In a small gear motor this double gear takes motion from an acetal idler (39 teeth, module 0.5, shift -0.4) 17.62 mm to one side and passes it, slowed 2.91 times, to an acetal output wheel (32 teeth, module 0.6, shift -0.15) 13.02 mm to the other side. Above the plane on which the product stands, the idler's teeth lie from 2.7 to 5.4 mm and the output wheel's from 9.9 to 12.8, while a fixed 2 mm steel pin runs up the axis between 4.6 mm bosses with faces at 3.65 and 12.85; below 5.9 the output's hub, 7.7 mm across, limits the room. At stall the idler pushes with 6 N, the speed reaches 5,100 rpm both ways, the gears are greased, and 100,000 are needed a year.

Both partners are acetal, so this gear is nylon, moulded in one piece.

The centre distance to the idler calls for 32 teeth. Their tips reach 8.6 mm from the axis and clear the output's hub by 0.6 mm. A reduction of 2.91 onto 32 teeth gives an 11-tooth pinion. It carries 6 x 8 / 3.3 = 14.5 N at stall. A shift of +0.35 keeps its roots thick and leaves 1.7 mm of wall round the bore.

The pinion's teeth run from the wheel right up to the top, although only the upper part meshes. A narrower neck below them would be an undercut in the mould.

The bore starts 1.1 mm above the wheel's lower face, so the lower boss stands inside the wheel. That still leaves 8.9 mm on the pin, which keeps the gear upright, with 0.15 mm of float at each end.

The part in CadQuery (millimetres):

```python
"""Compound gear."""

import math
import cadquery as cq

COMPOUND_WHEEL = (0.5, 32, 0.15, 0)
COMPOUND_PINION = (0.6, 11, 0.35, 0.04)
PRESSURE_ANGLE = 20
LOW_LEVEL = (2.7, 5.4)  # bottom and top of the wheel's teeth
WEB, WEB_FILLET, HUB_FILLET = 1.3, 0.4, 0.15
RIM = 1.2  # under the roots of the teeth


def involute(angle):
    return math.tan(angle) - angle


PIN_D = 2
PIN_PLAY = 0.2
PIN_LEAD_IN = 0.15
PIN_BOSS_D = 4.6
COMPOUND_HUB = (3.8, 12.7)


def root_r(gear):
    module, teeth, shift, _ = gear
    return module * (teeth / 2 - 1.25 + shift)


def tip_r(gear):
    module, teeth, shift, _ = gear
    return module * (teeth / 2 + 1 + shift)


def toothed(gear, z):
    """Outline of an involute spur gear at height z, with a tooth on +x."""
    module, teeth, shift, thinning = gear
    alpha = math.radians(PRESSURE_ANGLE)
    pitch, root, tip = module * teeth / 2, root_r(gear), tip_r(gear)
    base = pitch * math.cos(alpha)
    thick = module * (math.pi / 2 + 2 * shift * math.tan(alpha)) - thinning
    foot = root + module / 4  # the mate's tips stay above the round root
    start = max(base, foot)

    def point(r, side, k):
        roll = math.acos(min(base / r, 1))
        turn = 2 * math.pi * k / teeth + side * (thick / (2 * pitch) + involute(alpha) - involute(roll))
        return r * math.cos(turn), r * math.sin(turn)

    def flank(side, k):
        return [point(start + (tip - start) * f, side, k) for f in (0, 0.15, 0.5, 1)]

    outline = cq.Workplane("XY").workplane(offset=z).moveTo(*point(foot, -1, 0))
    for k in range(teeth):
        if start > foot:
            outline = outline.lineTo(*point(start, -1, k))
        outline = (
            outline.spline(flank(-1, k))
            .threePointArc(point(tip, 0, k), point(tip, 1, k))
            .spline(flank(1, k)[::-1])
        )
        if start > foot:
            outline = outline.lineTo(*point(foot, 1, k))
        outline = outline.threePointArc(point(root, 0, k + 0.5), point(foot, -1, k + 1))
    return outline.close()


def coring(inner, outer, mouth, floor, hub_z):
    """Recess under the wheel that leaves the web, and the hub down to hub_z."""
    return (
        cq.Workplane("XZ")
        .moveTo(0, mouth)
        .lineTo(outer, mouth)
        .lineTo(outer, floor - WEB_FILLET)
        .tangentArcPoint((outer - WEB_FILLET, floor), relative=False)
        .lineTo(inner + HUB_FILLET, floor)
        .tangentArcPoint((inner, floor - HUB_FILLET), relative=False)
        .lineTo(inner, hub_z)
        .lineTo(0, hub_z)
        .close()
        .revolve(360, (0, 0, 0), (0, 1, 0))
    )


def pin_wheel(gear, hub):
    """Wheel of the low level: rim, web on top, and a hub that stands on its boss."""
    wheel = toothed(gear, LOW_LEVEL[0]).extrude(LOW_LEVEL[1] - LOW_LEVEL[0])
    return wheel.cut(
        coring(PIN_BOSS_D / 2, root_r(gear) - RIM, LOW_LEVEL[0], LOW_LEVEL[1] - WEB, hub[0])
    )


def pin_bore(span):
    """Bore for the pin, with a lead-in at its lower mouth."""
    r = (PIN_D + PIN_PLAY) / 2
    z0, z1 = span
    return (
        cq.Workplane("XZ")
        .polyline([(0, z0), (r + PIN_LEAD_IN, z0), (r, z0 + PIN_LEAD_IN), (r, z1), (0, z1)])
        .close()
        .revolve(360, (0, 0, 0), (0, 1, 0))
    )


pinion = toothed(COMPOUND_PINION, LOW_LEVEL[1]).extrude(COMPOUND_HUB[1] - LOW_LEVEL[1])

result = (
    pin_wheel(COMPOUND_WHEEL, COMPOUND_HUB)
    .union(pinion)
    .cut(pin_bore(COMPOUND_HUB))
)
```
